Two angular-contact bearings hold a ball screw endwise in their housing. We need the piece that clamps their outer rings in place.

Measure from the screw's axis and from the exposed face of the rings. The outer ring is 32 mm in diameter and stands 0.4 mm out of the housing. The inner ring turns with the screw and is 20.4 mm across; the screw itself is 20 mm. The housing has M4 threads at ±14.5 mm in both directions.

In an overrun the carriage closes around this end. It leaves 5.6 mm in front of the rings, screw heads included, and 41 mm of width. The screw pushes with up to 2.1 kN, in either direction. Conditions are dry with a little grease. 800 pieces a year.

A flat square frame does the job, so I laser cut it from 5 mm 6061, then drill and countersink it in a jig, tumble it and anodise it.

The thickness fills most of the 5.6 mm that the carriage leaves. For that reason the four M4 screws are countersunk: their heads take 2.5 mm of the plate and end flush.

The bore is 27 mm. It leaves a band 2.5 mm wide pressing on the outer ring, and stays 3.3 mm away from the turning inner ring.

The plate rests on the bearing only. The ring stands 0.4 mm proud, so the screws' force goes into the ring and not into the housing's face. At 2.1 kN each screw holds about 530 N.

The outside is 40 mm square with 3 mm corners. That fits the 41 mm of width and leaves 1 mm of metal round each countersink.

The part in build123d (millimetres):

```python
"""Bearing retainer."""

from collections import namedtuple
from types import SimpleNamespace as Sizes
from build123d import *

BEARING = Sizes(bore=15, outside=32, width=9, inner=20.4, outer=21, shoulder=27, wall=3, nip=0.4)  # both are 7002; their outer rings stand proud by nip
RETAINER = Sizes(square=40, thick=5, holes=14.5, corner=3)
DOWEL_SLOT = 1  # of each two dowels, one enters a slot that points at the other and is so much longer than wide
Metric = namedtuple("Metric", "pitch clear counterbore head key")
M = {3: Metric(0.5, 3.4, 6, 5.5, 2.5), 4: Metric(0.7, 4.5, 8, 7, 3), 5: Metric(0.8, 5.5, 9.5, 8.5, 4), 6: Metric(1, 6.6, 11, 10, 5), 8: Metric(1.25, 9, 14, 13, 6)}
COUNTERSINK, RUN_OUT = 2.24, 2  # ISO 10642 head, in diameters; pitches drilled under a blind thread
LEAD_IN = {"reamed": 0.3, "slotted": 0.3, "bored": 0.5}
DOWN = (0, 0, -1)
BELOW = (Align.CENTER, Align.CENTER, Align.MAX)
SIDES = (-1, 1)
Holes = namedtuple("Holes", "kind d spots way depth sink through edge along", defaults=(0, False, 0, None))


def bores(h):
    """Diameter and depth of each step of a hole."""
    if h.kind == "tapped":
        return [(h.d, h.depth)] + [(h.d - M[h.d].pitch, h.depth + RUN_OUT * M[h.d].pitch)] * (not h.through)
    if h.kind == "reamed":
        return [(h.d, h.depth)] + [(round(h.d) - 0.2, h.depth + 1)] * (not h.through)
    if h.kind == "counterbored":
        return [(M[h.d].clear, h.depth), (M[h.d].counterbore, h.sink)]
    return [(M[h.d].clear if h.kind in ("clear", "countersunk") else h.d, h.depth)]


def dowel_slot(h):
    """The room of a dowel's slot with its lead-in, along x and under z = 0."""
    lead_in = LEAD_IN[h.kind]
    with BuildPart() as room:
        with BuildSketch():
            SlotCenterToCenter(DOWEL_SLOT, h.d)
        extrude(amount=-h.depth)
        with BuildSketch():
            SlotCenterToCenter(DOWEL_SLOT, h.d + 2 * lead_in)
        extrude(amount=-2 * lead_in, taper=45)
    return room.part


def drill(*patterns):
    """Cuts hole patterns in the piece that is being built."""
    for h in patterns:
        if h.kind == "slotted":
            room = dowel_slot(h)
            with Locations(*[Plane(spot, x_dir=h.along, z_dir=-Vector(h.way)) for spot in h.spots]):
                add(room, mode=Mode.SUBTRACT)
            continue
        with Locations(*[Plane(spot, z_dir=-Vector(h.way)) for spot in h.spots]):
            for d, depth in bores(h):
                Cylinder(d / 2, depth, align=BELOW, mode=Mode.SUBTRACT)
            if h.kind == "countersunk":
                Cone(h.d / 2, COUNTERSINK * h.d / 2, (COUNTERSINK - 1) * h.d / 2, align=BELOW, mode=Mode.SUBTRACT)
            if h.kind in LEAD_IN:
                Cone(h.d / 2 - 0.1, h.d / 2 + LEAD_IN[h.kind], LEAD_IN[h.kind] + 0.1, align=BELOW, mode=Mode.SUBTRACT)
            if h.edge:
                Cone(M[h.d].counterbore / 2 - 0.1, M[h.d].counterbore / 2 + h.edge, h.edge + 0.1, align=BELOW, mode=Mode.SUBTRACT)


def through(kind, d, spots, way, depth, sink=0, edge=0):
    return Holes(kind, d, spots, way, depth, sink, True, edge)


def retainer_holes():
    return {"block": through("countersunk", 4, [(a * RETAINER.holes, b * RETAINER.holes, RETAINER.thick) for a in SIDES for b in SIDES], DOWN, RETAINER.thick)}


with BuildPart() as retainer:
    with BuildSketch():
        RectangleRounded(RETAINER.square, RETAINER.square, RETAINER.corner)
        Circle(BEARING.shoulder / 2, mode=Mode.SUBTRACT)
    extrude(amount=RETAINER.thick)
    drill(*retainer_holes().values())

result = retainer.part
```
